This last gear of a toy's wheel drive turns loosely on a 4.0 mm steel axle and drives it through an acetal dog, carrying 44 mN m but giving way near 80 mN m when a child forces the wheel. Distances run inward from the dog's disc: its eight V-shaped face teeth are 0.75 mm high, lie between radii of 2.6 and 4.7 mm and rise within 16° of turn, and a spring 6.0 mm across, of 4.1 N/mm, pushes the gear toward them with 19 N from 7.0 mm. The driving acetal pinion (10 teeth, module 0.5, 20°, shift +0.3) lies 11.5 mm from the axle between 0.2 and 4.6 mm and must turn 3.6 times as fast; a 15.7 mm wheel on its shaft fills 4.6 to 7.1 mm, all in grease, and 200,000 gears a year are wanted.

The ratio asks for 36 teeth, with a shift of −0.3 to suit the pinion. Nylon runs quietly against the acetal of both neighbours and takes shocks; moulding forms gear teeth and clutch teeth in one piece.

Eight V-shaped teeth mirror the dog's. At 3.65 mm mean radius their flanks are 36° steep. Slipping lifts the gear by 0.75 mm, which raises the spring's force to 22 N, so it gives way at about 22 × 3.65 × tan(36° + 7°) = 75 mN m when greased. The gear teeth then see 75 / 9 = 8 N.

The rim is 2.8 mm wide and lies 0.8 to 3.6 mm from the dog. Lifted, it reaches 4.35 mm, still clear of the wheel that begins at 4.6.

That wheel comes within 3.65 mm of the axle's centre. The hub is therefore only about 6.2 mm across, just enough for the spring to sit on, and 3.4 mm long to reach it. The 4.2 mm bore lets the gear slide.

CAD program (CadQuery, mm):

```python
"""Output gear. Slides on the axle; its spring presses its face teeth into the dog's.

z = 0 is the rim's face on the spring's side, 3.6 mm from the dog's disc; z points toward the dog.
"""

from math import acos, cos, pi, radians, sin, tan
import cadquery as cq

SIDES = (1, -1)
FINE_DRAFT = 0.6
MODULE, PRESSURE_ANGLE, SHIFT, BACKLASH = 0.5, 20.0, 0.3, 0.06
WHEEL_ADDENDUM = 1.0
OUTPUT_TEETH = 36
OUTPUT_FACE = 2.8
OUTPUT_HUB = 3.4
RATCHET_TEETH = 8
RATCHET_R = (2.6, 5.0)
RATCHET_H = 0.8
RATCHET_RAMP = 16.0
SHANK_D = 4.0
SPRING_D = 6.0


def lean(length, draft=FINE_DRAFT):
    """How far a drafted face moves over that length."""
    return abs(length) * tan(radians(draft))


def toothed(teeth, z0, z1):
    """Involute teeth of a wheel, with a gap on +x."""
    shift, addendum = -SHIFT, WHEEL_ADDENDUM
    pitch, a = MODULE * teeth / 2, radians(PRESSURE_ANGLE)
    base, root, tip = pitch * cos(a), pitch - MODULE * (1.25 - shift), pitch + MODULE * (addendum + shift)

    def involute(r):
        return tan(acos(min(base / r, 1))) - acos(min(base / r, 1))

    def half(r):
        return (MODULE * (pi / 2 + 2 * shift * tan(a)) - BACKLASH / 2) / (2 * pitch) + involute(pitch) - involute(r)

    def at(k, r, s):
        angle = 2 * pi * (k + 0.5) / teeth + s * half(r)
        return r * cos(angle), r * sin(angle)

    profile = cq.Workplane("XY", origin=(0, 0, z0)).moveTo(*at(0, root, -1))
    for k in range(teeth):
        profile = (
            profile.lineTo(*at(k, base, -1))
            .threePointArc(at(k, (base + tip) / 2, -1), at(k, tip, -1))
            .lineTo(*at(k, tip, 1))
            .threePointArc(at(k, (base + tip) / 2, 1), at(k, base, 1))
            .lineTo(*at(k, root, 1))
        )
        if k < teeth - 1:
            profile = profile.lineTo(*at(k + 1, root, -1))
    return profile.close().extrude(z1 - z0)


def ratchet_tooth(z):
    """A V-shaped face tooth that stands on z, along +x."""
    inner, outer = RATCHET_R[0], RATCHET_R[1] - 0.3

    def section(r):
        foot, crest = (r * tan(radians(90 / RATCHET_TEETH + f * RATCHET_RAMP / 2)) for f in SIDES)
        h = RATCHET_H - 0.05
        return [(foot, 0), (crest, h), (-crest, h), (-foot, 0)]

    return (
        cq.Workplane("YZ", origin=(inner, 0, z))
        .polyline(section(inner))
        .close()
        .workplane(offset=outer - inner)
        .polyline(section(outer))
        .close()
        .loft(ruled=True)
    )


hub_r = SPRING_D / 2 + 0.1
hub = (
    cq.Workplane("XZ")
    .polyline([(0, -OUTPUT_HUB), (hub_r, -OUTPUT_HUB), (hub_r + lean(OUTPUT_HUB), 0), (0, 0)])
    .close()
    .revolve(360, (0, 0, 0), (0, 1, 0))
)
gear = toothed(OUTPUT_TEETH, 0, OUTPUT_FACE).union(hub)

tooth = ratchet_tooth(OUTPUT_FACE)
for k in range(RATCHET_TEETH):
    gear = gear.union(tooth.rotate((0, 0, 0), (0, 0, 1), 360 * k / RATCHET_TEETH))

bore = (
    cq.Workplane("XY", origin=(0, 0, -OUTPUT_HUB - 1))
    .circle(SHANK_D / 2 + 0.1)
    .extrude(OUTPUT_HUB + OUTPUT_FACE + 2)
)

result = gear.cut(bore)
```
